When a prosthetic foot pushes off, its rubber forefoot is pulled away from the wooden keel along the sole, with about 1.8 kN a step and 2.7 kN in a proof test. This piece carries that pull from the wood into the rubber, and must bend with the forefoot by 20°. The datum is the rear edge of the keel's flat belly, on the foot's centre line. The belly runs 47 mm forward, then curves up into a nose that ends 57 mm ahead; from there on, rubber is poured all round the piece, as far as the ball, about 105 mm ahead. There is room for 23 mm to the inner and 28 mm to the outer side at the datum, and for 25 and 48 mm at the front. It is sealed in, but may get damp. 6,000 a year.

The piece must be strong lengthwise yet bend freely, which suits a woven belt. Two-ply polyester belting, 2 mm thick, breaks at 120 N per mm of width and is cut with its warp along the foot.

It starts 3 mm ahead of the datum and ends at 104 mm. About 44 mm of it lies on the flat belly for glue, some 2,000 mm², so the step's pull shears the joint at 0.9 MPa. The width grows from 42 mm to 55 mm as the foot widens; at the nose it is 49 mm, and carries 37 N per mm.

Three 8 mm holes, 88 mm ahead, let the rubber key through. They leave 29 mm of fabric. If the whole pull reached them, that would be 62 N per mm in a step and 93 in the proof test, still below breaking.

A steel-rule die cuts outline, holes and the 6 mm corners in one stroke.

The part in build123d (millimetres):

```python
"""Sole strap, lying flat: toes toward -x, inner side toward -y. Its top face is glued to the belly, so the datum lies at z = STRAP_T."""

from build123d import *

STRAP_T, STRAP_CORNER = 2, 6
STRAP_REAR, STRAP_FRONT = (-3, -17, 25), (-104, -13, 42)  # x; y of the inner and outer edge
STRAP_HOLE_D, STRAP_HOLES = 8, [(-88, y) for y in (-2, 13, 28)]  # the rubber forefoot keys through these


def strap_corners():
    (rear, rear_in, rear_out), (front, front_in, front_out) = STRAP_REAR, STRAP_FRONT
    return [(front, front_in), (rear, rear_in), (rear, rear_out), (front, front_out)]


with BuildPart() as part:
    with BuildSketch() as blank:
        Polygon(*strap_corners(), align=None)
        fillet(blank.vertices(), STRAP_CORNER)
        with Locations(*STRAP_HOLES):
            Circle(STRAP_HOLE_D / 2, mode=Mode.SUBTRACT)
    extrude(amount=STRAP_T)

result = part.part
```
